When a robot's shoulder reaches either end of its travel, a lug on the arm runs into a rubber damper, and this block holds the two dampers, one glued to each end. It sits on a flat machined pad of an iron gear cover that can be drilled and tapped 17 mm deep; with the shoulder axis as datum, the dampers are ring segments from 84 to 118 mm radius and 16 mm high, and they start 13° either side of the block's middle. At the forward end of its travel the arm's body swings over the block, 18 mm above the pad. The motor's peak torque and the arm's weight together press on one end with 1,865 N·m, or 18.5 kN at 101 mm radius, and block and dampers must come off as one unit after a crash; 1,500 a year, in a paint booth.

The block fills the 26° between the dampers, with the same radii and height, so each damper is backed over its whole 34 × 16 mm face. It is cut from C45 plate, drilled, reamed and blackened.

Friction under one screw would not hold 18.5 kN, so two hardened 8 mm dowels take the push: 9.25 kN each, or 184 MPa in shear. They stand at 101 mm radius, 9° either side of the middle. That leaves 3 mm of steel to the end faces, but a blow presses this wall onto the dowel and does not tear it out. The holes are 8.1 mm wide and 11 mm deep, and the dowels stay in the cover. Holes of 8.02 mm would leave dowels of up to 8.015 mm only 0.005 mm of play, and the spacing of holes in two separate parts does not agree that closely, so a block might not go on. At 8.1 mm the play is at least 0.085 mm, and the block slips on and off. If one dowel touches first, it can bear the whole 18.5 kN, with 368 MPa in shear, which hardened steel stands.

One M10 screw in the middle only holds the block down. It has a button head, 17.5 mm wide and 5.5 mm high, in an 18 mm recess, 4 mm deep, with 12 mm of steel under it. The head stands 1.5 mm out of the block and clears the arm by 0.5 mm; a cap screw's 10 mm head would stand 6 mm out, in the arm's way.

The model, in build123d:

```python
"""Stop block."""

import math
from collections import namedtuple
from build123d import *

STOCK = 3  # machining stock on castings
LEAD_IN = 0.5
DOWEL_PLAY = 0.1  # it takes up the difference in spacing between the block's two round holes and the cover's
PITCH = {3: 0.5, 4: 0.7, 5: 0.8, 6: 1, 8: 1.25, 10: 1.5, 12: 1.75, 16: 2}
CLEARANCE = {3: 3.4, 4: 4.5, 5: 5.5, 6: 6.6, 8: 9, 10: 11, 16: 18}
FORE, AFT, LEFT, RIGHT, UP, DOWN = (Vector(v) for v in ((1, 0, 0), (-1, 0, 0), (0, 1, 0), (0, -1, 0), (0, 0, 1), (0, 0, -1)))


def plan(z):
    return Plane.XY.offset(z)


def polar(radius, angle, centre=(0, 0)):
    return centre[0] + radius * math.cos(math.radians(angle)), centre[1] + radius * math.sin(math.radians(angle))


def corners(u0, u1, v0, v1):
    return [(u1, v1), (u0, v1), (u0, v0), (u1, v0)]


def oblong(u0, u1, v0, v1, radius):
    return [(u, v, radius) for u, v in corners(u0 + radius, u1 - radius, v0 + radius, v1 - radius)]


def on(plane, spots, height=0):
    return [plane.from_local_coords((u, v, height)) for u, v in spots]


Bore = namedtuple("Bore", "name kind points way d depth over")
Facing = namedtuple("Facing", "name plane way outline over width", defaults=(None, STOCK, None))


def drilled(name, points, way, d, depth, over=0):
    return Bore(name, "drill", points, way, d, depth, over)


def seat(name, points, way, d, depth):
    """A fine bore with a lead-in."""
    return Bore(name, "seat", points, way, d, depth, 0)


def recess(name, points, way, d, depth=0, over=0):
    """A counterbore; without depth, a spot face."""
    return Bore(name, "recess", points, way, d, depth, over)


STOP_RADII = (84, 118)
STOP_HALF = 13
STOP_HEIGHT = 16


def tangents(outline):
    """For each circle of an outline: where the line meets it, the middle of its arc, and where the line leaves it."""
    normals = []
    for (u0, v0, r0), (u1, v1, r1) in zip(outline, outline[1:] + outline[:1]):
        normals.append(math.degrees(math.atan2(v1 - v0, u1 - u0) - math.acos((r0 - r1) / math.hypot(u1 - u0, v1 - v0))))
    arcs = []
    for (u, v, r), meets, leaves in zip(outline, normals[-1:] + normals, normals):
        sweep = (leaves - meets) % 360 if r > 0 else -((meets - leaves) % 360)
        arcs.append([polar(r, meets + sweep * share, (u, v)) for share in (0, 0.5, 1)])
    return arcs


def contour(outline, plane=Plane.XY):
    """The face inside an outline."""
    arcs, edges = tangents(outline), []
    for arc, following in zip(arcs, arcs[1:] + arcs[:1]):
        edges += [Edge.make_three_point_arc(*arc), Edge.make_line(arc[2], following[0])]
    return plane * Face(Wire(edges))


def broken(profile, size=LEAD_IN):
    """A turned profile with its square outside corners chamfered."""
    result = []
    for before, (d, z), after in zip(profile[-1:] + profile, profile, profile[1:] + profile[:1]):
        a, b = Vector((before[0] - d) / 2, before[1] - z), Vector((after[0] - d) / 2, after[1] - z)
        if d and abs(a.dot(b)) < 1e-6 and a.cross(b).Z < 0 and min(a.length, b.length) > 2.2 * size:
            result += [(d + 2 * size * way.X, z + size * way.Y) for way in (a.normalized(), b.normalized())]
        else:
            result.append((d, z))
    return result


def turned(profile, plane=Plane.XY, chamfer_size=LEAD_IN, mode=Mode.ADD):
    """Revolves a profile about the plane's normal."""
    points = broken(profile, chamfer_size) if chamfer_size else profile
    sketch = plane * Face(Wire.make_polygon([(d / 2, 0, z) for d, z in points]))
    revolve(sketch, Axis(plane.origin, plane.z_dir), mode=mode)


def stepped(z0, *steps, bore=0):
    """The profile of a shaft that starts at z0; each step is (diameter, where it ends)."""
    profile = [(bore, z0)]
    for d, z in steps:
        profile += [(d, profile[-1][1]), (d, z)]
    return profile + [(bore, profile[-1][1])]


def bore_profile(bore):
    d, depth, top = bore.d, bore.depth, bore.over
    if bore.kind == "tap":
        core, bottom = d - PITCH[d], depth + 2 * PITCH[d]
        return [(0, -bottom - 0.18 * core), (core, -bottom), (core, -depth), (d, -depth), (d, top), (0, top)]
    if bore.kind == "seat":
        return [(0, -depth), (d, -depth), (d, -0.3), (d + 0.6, 0), (0, 0)]
    if bore.kind == "bevel":
        return [(0, -depth), (d - 2 * depth, -depth), (d, 0), (0, 0)]
    if bore.kind == "back chamfer":
        return [(0, -depth), (d + 4 * LEAD_IN, -depth), (d - 2 * LEAD_IN, 3 * LEAD_IN - depth), (0, 3 * LEAD_IN - depth)]
    return stepped(-depth, (d, top))


def machine(features):
    """Cuts machined faces, and then the holes."""
    holes = []
    for feature in features:
        if isinstance(feature, Facing):
            outline = feature.outline or oblong(-900, 900, -900, 900, 1)
            extrude(contour(outline, feature.plane), feature.over + 1, dir=feature.way, mode=Mode.SUBTRACT)
        else:
            with BuildPart() as cutter:
                turned(bore_profile(feature), chamfer_size=0)
            holes += [Plane(point, z_dir=feature.way) * cutter.part for point in feature.points]
    if holes:
        add(holes, mode=Mode.SUBTRACT)


STOP_SCREW, *STOP_DOWELS = [polar(sum(STOP_RADII) / 2, a) for a in (0, -9, 9)]  # two hardened dowels take the blow
STOP_DOWEL, STOP_GRIP = (8, 20), 12


def stop_sector(first, arc):
    with BuildPart() as sector:
        with BuildSketch(Plane.XZ.rotated((0, 0, first))):
            with Locations((STOP_RADII[0], 0)):
                Rectangle(STOP_RADII[1] - STOP_RADII[0], STOP_HEIGHT, align=Align.MIN)
        revolve(axis=Axis.Z, revolution_arc=arc)
    return sector.part


STOP_CUTS = [seat("dowels", on(Plane.XY, STOP_DOWELS), DOWN, STOP_DOWEL[0] + DOWEL_PLAY, STOP_DOWEL[1] / 2 + 1),
             recess("screw head", on(plan(STOP_HEIGHT), [STOP_SCREW]), UP, 18, STOP_HEIGHT - STOP_GRIP), drilled("screw", on(plan(STOP_GRIP), [STOP_SCREW]), UP, CLEARANCE[10], STOP_GRIP)]
blank = stop_sector(-STOP_HALF, 2 * STOP_HALF)
cuts = STOP_CUTS
rooms = ()

with BuildPart() as part:
    add(blank)
    for room in rooms:
        add(room, mode=Mode.SUBTRACT)
    machine(cuts)

result = part.part
```
